Each wheel of a welding roller set turns on a plain axle that stands still between two side plates. From the wheel's mid-plane, the two bearings are centred at ±18.5 mm and load the axle with 3.6 kN each; the plates are 6.35 mm thick, have 25 mm reamed holes and start 63.5 mm apart, and the axle must draw them in to 62.5 mm against the row of bearings and spacers, whose bore is 25 mm. Users pull the axle out to one side by hand and put it into other holes when the work's diameter changes. At four a set, 4,000 are made a year.

The axle is a pin in bending and a clamp bolt at once. The bearings act at most 16.4 mm from the middle of the plates, so the bending moment is 3,600 × 16.4 = 59 N m. On 25 mm that is 59,000 / 1,534 = 38 MPa, which C45 bears easily without heat treatment.

The shank is turned to 24.98 mm and slides through reamed holes by hand. A 29 mm head, 9 mm high, stops it at one plate, and an M22 thread at the other end takes washer and nut. The head is small enough for 30 mm bar. Were it round, nothing would hold it while the nut is tightened: at a friction of 0.15 the thread turns the axle with 2.2 N m for each kN of pull, and the ring under the head resists with only 2.0 N m. So the head has two flats, 27 mm across, for a spanner.

The plain part is 74 mm long. The clamped row measures 62.5 + 2 × 6.35 = 75.2 mm, so the nut pulls on the plates before the washer can reach the shoulder. A plain part of 75 mm would leave too little to spare: each rolled plate may be 0.25 mm thin and each bearing 0.12 mm narrow, which brings the row down to 74.5 mm, and the washer would then stop on the shoulder while the row is still loose. At 74 mm even that row leaves 0.5 mm. About two thirds of the far plate rest on smooth shank, which is enough. The 28 mm of thread hold a 3 mm washer and a 19.4 mm nut, with a relief groove at the root.

Centre holes in both ends let it turn between centres. It is blackened, which keeps the fit.

The part in OpenSCAD (millimetres):

```openscad
// Axle. The head bears on z = 0; both ends keep their centre holes.

$fn = 96;

CENTRE_HOLE_D = 4;
PITCH = 2.5;
AXLE_D = 25;
AXLE_PLAY = 0.02;
AXLE_L = 102;
AXLE_HEAD_D = 29;
AXLE_HEAD_H = 9;
AXLE_HEAD_AF = 27;  // across the spanner flats
AXLE_M = 22;
AXLE_THREAD_L = 28;  // leaves 74 plain, less than the thinnest clamped row
AXLE_RELIEF_D = 18.4;  // DIN 76
AXLE_RELIEF_W = 4.15;
AXLE_EDGE = 0.6;
eps = 0.01;

step = AXLE_THREAD_L - AXLE_L;

// Half section of a 60 degree centre hole; inward is 1 for up, -1 for down.
module centre_hole(z, inward) {
    mouth = CENTRE_HOLE_D / 2;
    polygon([
        [0, z - inward * eps],
        [mouth, z - inward * eps],
        [mouth, z],
        [0, z + inward * mouth / tan(30)]
    ]);
}

// Radii and heights of the axle, from the thread's end up to the head.
module axle_section() {
    r = (AXLE_D - AXLE_PLAY) / 2;
    head = AXLE_HEAD_D / 2;
    chamfer = 0.6 * PITCH;
    polygon([
        [0, -AXLE_L],
        [AXLE_M / 2 - chamfer, -AXLE_L],
        [AXLE_M / 2, chamfer - AXLE_L],
        [AXLE_M / 2, step],
        [r - AXLE_EDGE, step],
        [r, step + 1],
        [r, 0],
        [head, 0],
        [head, AXLE_HEAD_H - AXLE_EDGE],
        [head - AXLE_EDGE, AXLE_HEAD_H],
        [0, AXLE_HEAD_H]
    ]);
}

module turned_axle() {
    rotate_extrude()
        difference() {
            axle_section();
            // thread relief
            translate([AXLE_RELIEF_D / 2, step - AXLE_RELIEF_W])
                square([(AXLE_M - AXLE_RELIEF_D) / 2 + eps, AXLE_RELIEF_W]);
            centre_hole(AXLE_HEAD_H, -1);
            centre_hole(-AXLE_L, 1);
        }
}

// The head's two flats let a spanner hold it while the nut is tightened.
module axle() {
    difference() {
        turned_axle();
        for (turn = [0, 180])
            rotate(turn)
                translate([AXLE_HEAD_AF / 2, -AXLE_HEAD_D / 2, -eps])
                    cube([AXLE_HEAD_D, AXLE_HEAD_D, AXLE_HEAD_H + 2 * eps]);
    }
}

axle();
```
